On top of a cold head's crankcase, one cover keeps a rod seal, two valves and a check valve in their bores. It lies in the helium of the working cylinder.

Positions are x, y in mm from the rod's axis; heights are from the crankcase's flat top.

- Rod 7.93 mm at 0, 0; its seal is 14 mm across.
- Valve bodies at 15.5, 14 and 21, -14, with flush collars of 16.8 mm. Their 9.5 mm poppets rise to 3.35 mm. An open valve pushes its body up with 24 N; only one is open at a time.
- Check valve, a 6 mm cartridge at 28, 14. Gas enters it from above. Below it stand up to 24 bar, above it 7.
- M4 threads in the crankcase at -16, 0 and 0, ±19.
- Room: 72 mm across and 4.5 mm high, screw heads included.
- 400 a year.

Everything to be held down ends flush with one flat face, so a flat disc does the job. Laser-cut 304L sheet needs no tooling and no coating in helium.

The diameter is 70 mm. The cartridge's far edge lies 34.3 mm from the axis, so the disc just covers it and still enters the 72 mm room. Its 3 mm hole lets gas in and leaves a 1.5 mm rim on the cartridge. The 14 mm windows hold 1.4 mm of each collar and leave 2.25 mm round the poppets for gas. A 9 mm hole clears the rod and covers the seal.

Thickness follows from the overhang, as the check valve sits 28 mm beyond the line of two screws. It pushes with 28.3 mm² × 1.7 MPa = 48 N. With one open valve the moment is 48 × 28 + 24 × 21 = 1,850 Nmm. Across the holes 52 mm of width remains, so 2 mm sheet sees 53 MPa. At 1 mm it would be 213 MPa, about the steel's yield.

The part in FreeCAD (millimetres):

```python
"""Gland plate."""

import FreeCAD as App
import Part
from FreeCAD import Vector

CLEAR = {3: 3.4, 4: 4.5, 5: 5.5}
ROD_D = 8
GLAND_SCREWS, GLAND_PLATE_D, GLAND_T = [(-16, 0), (0, 19), (0, -19)], 70, 2
VALVE_Y = 14
CHECK_AT = (28, 14)
CHECK_PORT = 3
CAM_X = 13
CAM_W = 5
SHIM_T = 0.5
CAMS = [CAM_X, CAM_X + CAM_W + SHIM_T]
VALVES = [(CAMS[0] + CAM_W / 2, VALVE_Y), (CAMS[1] + CAM_W / 2, -VALVE_Y)]  # inlet, exhaust
VALVE_WINDOW = 14


def drill(shape, spots, d, start, end):
    """Holes at the spots of a plane, between two heights over it."""
    holes = [Part.makeCylinder(d / 2, abs(end - start), Vector(u, v, min(start, end))) for u, v in spots]
    return shape.cut(holes)


CENTRE = [(0, 0)]

part = Part.makeCylinder(GLAND_PLATE_D / 2, GLAND_T)
for spots, d in ((CENTRE, ROD_D + 1), (VALVES, VALVE_WINDOW), ([CHECK_AT], CHECK_PORT), (GLAND_SCREWS, CLEAR[4])):
    part = drill(part, spots, d, 0, GLAND_T)

result = part
Part.show(result)
```
